A suction pipe links a pool cleaner's head to its hose, and the head swivels on it. Heights are from the rim face of the chamber below.

- Chamber: round female thread, 52 by 4 mm and 1 mm deep; below it a socket of 49.9 mm, at -13.5 to -11 mm, to be sealed.
- Bushing: bore 40.5 mm, from 23 to 38 mm.
- Snap ring: 2.5 mm thick, bore 37.7 mm, from 38.3 mm up; it takes the pull.
- Slip washer, between snap ring and nut: bore 40.5 mm, from 40.8 to 42.3 mm.
- Nut: bore 38.6 mm, ending at 83 mm.
- Free-turning guard: hub 39 mm long, bore 36.5 mm, open at one side so that it springs on over the pipe's hose end; it floats up and must stop at 123 mm.
- Inner pipe: 27 mm, ending at 182 mm, with guides 29.8 mm across at 142 mm. Water passes between the pipes.
- Hose: cuff mouth at 181 mm; taper 38 mm at the root, 2.5 degrees a side, 34 mm engaged.
- Loads: 200 N along the pipe; 100 N sideways at -83 mm, briefly, with the hose held.
- 50,000 a year, in pool water.

One moulding can be plug, thread, journal, stop and hose spigot. It has to be stiff, so I take ABS. Split halves form the thread and the groove. Cores from both ends form the bore, which is narrowest at the inner pipe's guides.

The plug is 0.04 mm a side larger than its socket, and the thread draws it in to seal. The journal is 40 mm. Its groove is 1.2 mm deep, which gives the snap ring about 100 mm² to bear on, or 2 MPa at 200 N. The bore narrows there, so 2.5 mm of wall remain under the groove.

Above the nut the pipe is 36 mm, and at 123 mm it steps to 38 mm, which stops the guard. The hose taper follows. The side load bends the pipe most at the cuff's mouth: 100 N × 264 mm / 2760 mm³ = 9.6 MPa. ABS takes that for a moment, but I wouldn't leave it loaded so.

CAD program (CadQuery, mm):

```python
"""Outer pipe, drawn up z, with the rim face of the chamber below at z = 163.

The shell is that chamber, the C-ring the snap ring, and the deflector the guard.
"""

import math
import cadquery as cq

light_draft = 0.6
wall = 2.5
slip = 0.15  # a side, between small mouldings that are pushed together
collar_s = 186
neck_s = 199
journal_r = 20
journal_top_s = 208
bushing_flange_t = 2
c_ring_t = 2.5
c_groove_r = 18.8
c_ring_s = neck_s + bushing_flange_t + 0.3
washer_s = c_ring_s + c_ring_t
shell_seat_s = 146
shell_top_s = 163
socket_r, socket_grip, plug_h = 24.9, 0.04, 2.5  # the outer pipe's end plugs the shell's socket, and seals the chamber
guide_s = 305
guide_r = 14.9
spacer_t = 3.4
plug_s = shell_seat_s + spacer_t + 0.1
thread_r, thread_pitch, thread_depth, thread_round, thread_flank = 26, 4, 1, 0.8, 30
thread_start, thread_lag = 1.7, 1.45  # from the socket's mouth to its ridge, and on to the male ridge, whose flank it bears on
shell_turns = 1.5
pipe_r, cuff_s = 18, 344
pipe_flange_r = 27.5
hub_s = 247
hub_h = 39
pipe_step_s = hub_s + hub_h  # the deflector floats up against this step
spigot_r, spigot_length, spigot_in, spigot_taper = 19, 41, 34, 2.5


def lean_in(depth, angle):
    return depth * math.tan(math.radians(angle))


def male_root(depth):
    """The radius of a male thread's root, so far inside the socket's mouth."""
    return thread_r - thread_depth - lean_in(depth, light_draft)


def thread_ridge(turns):
    """The ridge of the male thread, with the socket's mouth at z = 0."""
    start = thread_start + thread_lag
    root = male_root(start)
    flank, sunk = math.radians(thread_flank), 0.3
    high, wide = thread_depth - thread_round * (1 - math.sin(flank)), thread_round * math.cos(flank)
    base = wide + lean_in(high + sunk, thread_flank)
    helix = cq.Wire.makeHelix(thread_pitch, thread_pitch * turns, root, cq.Vector(0, 0, start), angle=-light_draft)
    return (
        cq.Workplane("XZ", origin=(root, 0, start))
        .moveTo(high, -wide)
        .threePointArc((thread_depth, 0), (high, wide))
        .lineTo(-sunk, base)
        .lineTo(-sunk, -base)
        .close()
        .sweep(helix, isFrenet=True)
    )


def socket_at(s):
    """The radius of the shell's socket, under its thread."""
    return socket_r + lean_in(s - shell_seat_s, light_draft)


def outer_pipe_bore():
    """From the top down. It is narrowest at the inner pipe's guides, and leaves a full wall under the C-ring's groove."""
    return [(15.72, cuff_s + spigot_in), (guide_r + slip, guide_s), (15.87, journal_top_s + 7),
            (c_groove_r - wall, c_ring_s - 2), (journal_r - wall, collar_s - 3), (22.6, shell_top_s + 1), (22.8, plug_s)]


def taper_r(z):
    """The 38 mm taper of sectional cleaner hose, so far beyond the female cuff's mouth."""
    return spigot_r - lean_in(z + spigot_length - spigot_in, spigot_taper)


def spigot(root_s):
    """A taper spigot with its lead-in."""
    tip_s = root_s + spigot_length
    return [(spigot_r, root_s), (taper_r(spigot_in - 0.6), tip_s - 0.6), (taper_r(spigot_in) - 0.4, tip_s)]


plug_top = plug_s + plug_h
plug = [(socket_at(plug_s) - 0.4, plug_s), *[(socket_at(s) + socket_grip, s) for s in (plug_s + 0.5, plug_top)], (male_root(shell_top_s - plug_top), plug_top + 0.3)]
flange = [(male_root(0), shell_top_s - 0.5), (thread_r, shell_top_s), (pipe_flange_r, shell_top_s), (pipe_flange_r, shell_top_s + 2.3), (male_root(0), shell_top_s + 3.3)]
groove = [(journal_r, c_ring_s - slip), (c_groove_r, c_ring_s - slip), (c_groove_r, washer_s + slip), (journal_r, washer_s + slip)]
journal = [(journal_r, collar_s - 2), *groove, (journal_r, journal_top_s), (pipe_r, journal_top_s + 8)]
top = [(pipe_r, pipe_step_s), (spigot_r, pipe_step_s + 0.15), *spigot(cuff_s + spigot_in - spigot_length)]

thread = (
    thread_ridge(shell_turns)
    .rotate((0, 0, 0), (0, 0, 1), 90)
    .rotate((0, 0, 0), (1, 0, 0), 180)
    .translate((0, 0, shell_top_s))
)
pipe = (
    cq.Workplane("XZ")
    .polyline([*plug, *flange, *journal, *top, *outer_pipe_bore()])
    .close()
    .revolve(360, (0, 0, 0), (0, 1, 0))
    .union(thread)
)

result = pipe
```
